This cover closes the top of a robot's body, under an overhanging deck. Laser scanners look out through the slot between the two, and spills run into that slot. 500 a year.

Heights are from the ground, positions from the robot's middle, front toward −y.

- Body outline: 632 × 890, 100 mm corners; lower covers end at 203, but for a tongue behind the seam, 3.4 in from the outline and up to 205.
- Steel top plate at 196, with 20 mm posts at (±183, 130) and (±183, −200).
- Scanners: 80 mm square, turned 45 degrees, at (217, −307) and (−217, 307), rising through the cover. Outside the central opening nothing may stand above 252.
- Four plinths, 108 across, stand on the cover at (±228, ±318), tops at 252. Each takes two 4.2 mm screws from beneath. The two at the scanners are hoods that leave 1 mm round them, each with two small locating pegs.
- Two cameras near (±124, −425), 32 wide, tops at 224, lenses at 217.5, looking forward over 87 × 58 degrees. A window, 38 × 14, is glued over the opening in front of each.
- Deck underside at 276. A lifting skirt, 216 × 436, and deck posts out to x = ±132 pass up through the middle, centred at y = −35.

It carries no load but a leaning hand, and comes off for repairs.

At this size and volume a mould for injection is hard to justify. I thermoform PC-ABS in a hollow tool, nominally 3 mm, and let a router cut the openings.

From the rim at 203 the surface slopes up to a flat at 219, whose underside rests on the four posts. That is too low for the cameras, whose tops reach 224. A hump along the middle rises to about 231 and clears them, still 21 mm below the limit.

Water is kept out of the middle by shape. Round the central opening the cover turns up into a neck, 282 × 480 nominal, ending 0.4 mm under the deck. A spill in the slot would have to climb over 40 mm to get in there. The neck tapers upward for release, and its root has a 3 mm radius outside and 6 inside, concentric as in a bent sheet. The model keeps 3 mm throughout; forming stretches the sheet, and leaves the neck thinner toward its top.

Each scanner passes an 84 mm square opening, 2 mm clear all round, so the cover lifts off past a levelled scanner. That gap lies in the slot's floor, and only the hoods keep a spill out of it. They rise 33 mm, but their feet merely rest on the cover, and one corner of each stands 0.4 mm clear of the hump: left dry, they would let water seep in there. So each hood, once screwed down, gets a bead of neutral-cure silicone all round the outside of its foot, which also fills the gap at that corner. The bead cures before the cover is fitted, so that none sticks to a scanner, and the hoods come off with the cover. The cameras look through level cuts 30 wide and 9 high.

The model, in CadQuery:

```python
"""Shoulder cover."""

import math
import cadquery as cq

HALF_W, HALF_L, STRAIGHT = 316, 445, 234
BODY = (HALF_W, HALF_L, STRAIGHT, 450, 100, 1500)
AXLE_Y = -35  # skirt, deck posts and neck are centred on this line
SEAM_Z = 203
SLOT_Z = 219
HUMP_Z = 231
DECK_Z = 276
WALL, GAP = 3, 0.4
HUMP_HALF, HUMP_FOOT = 146, 202
NECK_W, NECK_L, NECK_R = 282, 480, 40
SHOULDER_SCREWS = [(s * 183, AXLE_Y + e * 165) for s in (1, -1) for e in (1, -1)]
EYE_X = 124
EYE_Z = 218
EYE_Y = -432.6
EYE_OPEN_W, EYE_OPEN_H, EYE_OPEN_R, EYE_OPEN_IN = 30, 9, 10, 9  # the cover is open up to the window's glue land; a disc cutter leaves the radius
PLINTH_X = 228
PLINTH_Y = 318
PLINTH_D0 = 108
PLINTH_BOSS_R = 41
SCANNER_SIDE = 80
SCANNER_R = 2
SCANNER_BACK, SCANNER_PLAY = 16, 1  # it stands behind the plinth's middle, so that its front corners lie inside the round
HOOD_BOSS_Y = 66
HOOD_PEGS = [(s * (PLINTH_D0 / 2 - 1.25), 0) for s in (1, -1)]
HOOD_PEG_HOLE = 2.5
CLEAR = {3: 3.4, 4: 4.5, 5: 5.5, 6: 6.6, 8: 9}  # clearance holes, ISO 273
SIDES = (1, -1)


def outline(plan, inset=0.0, z=0.0):
    """The plan's outline, set in by inset: straight sides, then three tangent arcs to the middle of each end."""
    half_w, half_l, straight, r_side, r_corner, r_end = plan
    side, end = cq.Vector(half_w - r_side, straight), cq.Vector(0, half_l - r_end)
    a, b, way = r_side - r_corner, r_end - r_corner, side - end
    along = (b * b - a * a + way.Length ** 2) / (2 * way.Length)
    way = way.normalized()
    corner = end + way * along + cq.Vector(way.y, -way.x) * math.sqrt(b * b - along * along)
    u0, u1, u2 = cq.Vector(1, 0), (corner - side).normalized(), (corner - end).normalized()
    quarter = [side + u0 * (r_side - inset), side + (u0 + u1).normalized() * (r_side - inset), corner + u1 * (r_corner - inset),
               corner + (u1 + u2).normalized() * (r_corner - inset), corner + u2 * (r_corner - inset)]
    half = [(p.x, p.y) for p in quarter] + [(0, half_l - inset)] + [(-p.x, p.y) for p in quarter[::-1]]
    edges = []
    for s in SIDES:
        p = [cq.Vector(s * x, s * y, z) for x, y in half]
        edges += [cq.Edge.makeThreePointArc(*p[k:k + 3]) for k in range(0, 10, 2)]
        edges.append(cq.Edge.makeLine(p[-1], cq.Vector(p[-1].x, -p[-1].y, z)))
    return cq.Wire.assembleEdges(edges)


def hull(*rows):
    """A solid through the body's outlines. A row is (inset, z), and may add its edge's radius."""
    solid = cq.Workplane(obj=cq.Solid.makeLoft([outline(BODY, row[0], row[1]) for row in rows], True))
    for _, z, radius in [row for row in rows if len(row) > 2]:
        solid = solid.edges().filter(lambda e: all(abs(p.z - z) < 1e-4 for p in (e.startPoint(), e.endPoint()))).fillet(radius)
    return solid


def cushion(w, l, r, *rows, y=0.0):
    """A solid through rounded rectangles; a row is (inset, z)."""
    sketches = [cq.Sketch().rect(w - 2 * i, l - 2 * i).vertices().fillet(r - i).moved(cq.Location((0, y, z))) for i, z in rows]
    return cq.Workplane("XY").placeSketch(*sketches).loft(ruled=True)


def hump(wall=0.0):
    """A hump along y: flat at top as far as half, down to low at foot."""
    half, foot = HUMP_HALF, HUMP_FOOT + 6
    top, low = HUMP_Z - 0.3 - wall, SEAM_Z + 1.5 - 1.1 * wall
    points = [(-foot, low - 30), (foot, low - 30), (foot, low), (half, top), (-half, top), (-foot, low)]
    face = cq.Sketch().polygon([*points, points[0]]).vertices(">Y").fillet(60 - wall)
    return cq.Workplane("XZ", origin=(0, 500, 0)).placeSketch(face).extrude(1000)


def shoulder_body(wall=0.0):
    """The slot's floor with its sloping edge, the hump along the middle and the neck; with wall, the room inside."""
    steep = hull((wall - 0.3, SEAM_Z - 10), (wall, SEAM_Z + 3.5 - 0.3 * wall, 6 - wall), (15.5 + wall * 0.55, HUMP_Z - wall, 6 - wall))
    floor = hull((-6, SEAM_Z - 15), (-6, SEAM_Z + 1.5 - 1.15 * wall), (20 + 0.25 * wall, SLOT_Z - wall, 14 - wall))
    neck = cushion(NECK_W, NECK_L, NECK_R, (wall - 1, SEAM_Z + 5), (wall + 2, DECK_Z + 10 - wall), y=AXLE_Y)
    body = steep.intersect(floor.union(hump(wall))).union(neck)

    def at_root(p):
        return abs(p.z - HUMP_Z + wall) < 2.5 and abs(p.x) < NECK_W / 2 + 1 and abs(p.y - AXLE_Y) < NECK_L / 2 + 1

    return body.edges().filter(lambda e: at_root(e.startPoint()) and at_root(e.endPoint())).fillet(3 + wall)


def eye_place(s, z):
    """Upright, through the middle of a shoulder window; its -y looks out."""
    return cq.Location((s * EYE_X, EYE_Y, z), (0, 0, 1), s * math.degrees(math.asin(EYE_X / BODY[5])))


def eye_opening(s):
    """Cut level through the leaning wall, it leaves the cameras their whole 87 by 58 degrees."""
    opening = (
        cq.Workplane("XY")
        .box(EYE_OPEN_W, 4 * EYE_OPEN_R, EYE_OPEN_H, centered=(True, True, False))
        .edges("|Z").fillet(EYE_OPEN_R)
        .translate((0, EYE_OPEN_IN - 2 * EYE_OPEN_R, 0))
    )
    return opening.val().moved(eye_place(s, EYE_Z - EYE_OPEN_H / 2))


def plinth_place(sx, sy):
    """The middle of a plinth's foot, on the flat; its +y points toward the neck."""
    return cq.Location((sx * PLINTH_X, sy * PLINTH_Y, SLOT_Z), (0, 0, 1), math.degrees(math.atan2(sx, -sy)))


def plinth_point(corner, x, y):
    return (plinth_place(*corner) * cq.Location((x, y, 0))).toTuple()[0][:2]


CORNERS = [(sx, sy) for sx in SIDES for sy in SIDES]
SCANNER_CORNERS = [(1, -1), (-1, 1)]
PLINTH_BOSSES, HOOD_BOSSES = [(s * PLINTH_BOSS_R, 0) for s in SIDES], [(0, -PLINTH_BOSS_R), (0, HOOD_BOSS_Y)]
PLINTH_SCREWS = [plinth_point(c, *b) for c in CORNERS for b in (HOOD_BOSSES if c in SCANNER_CORNERS else PLINTH_BOSSES)]


def scanner_place(corner, z):
    """On a scanner's axis; its +y points toward the neck."""
    return plinth_place(*corner) * cq.Location((0, SCANNER_BACK, z - SLOT_Z))


def scanner_opening(corner):
    play = 2 * SCANNER_PLAY
    side = SCANNER_SIDE + 2 * play
    opening = (
        cq.Workplane("XY")
        .box(side, side, HUMP_Z - SLOT_Z + WALL, centered=(True, True, False))
        .edges("|Z").fillet(SCANNER_R + play)
    )
    return opening.val().moved(scanner_place(corner, SLOT_Z - WALL))


SHOULDER_HOLES = SHOULDER_SCREWS + PLINTH_SCREWS
SHOULDER_PEG_HOLES = [plinth_point(c, *p) for c in SCANNER_CORNERS for p in HOOD_PEGS]

cover = shoulder_body().cut(shoulder_body(WALL))
cover = cover.intersect(
    cq.Workplane("XY", origin=(0, 0, SEAM_Z)).box(800, 1000, DECK_Z - GAP - SEAM_Z, centered=(True, True, False))
)
slot = cq.Workplane("XY", origin=(0, 0, SLOT_Z))
cover = cover.cut(slot.pushPoints(SHOULDER_HOLES).circle(CLEAR[4] / 2).extrude(-(WALL + 1)))
slot = cq.Workplane("XY", origin=(0, 0, SLOT_Z))
cover = cover.cut(slot.pushPoints(SHOULDER_PEG_HOLES).circle(HOOD_PEG_HOLE / 2).extrude(-(WALL + 1)))
for corner in SCANNER_CORNERS:  # the hoods over these openings are sealed to the cover with silicone
    cover = cover.cut(cq.Workplane(obj=scanner_opening(corner)))
for s in SIDES:
    cover = cover.cut(cq.Workplane(obj=eye_opening(s)))

result = cover
```
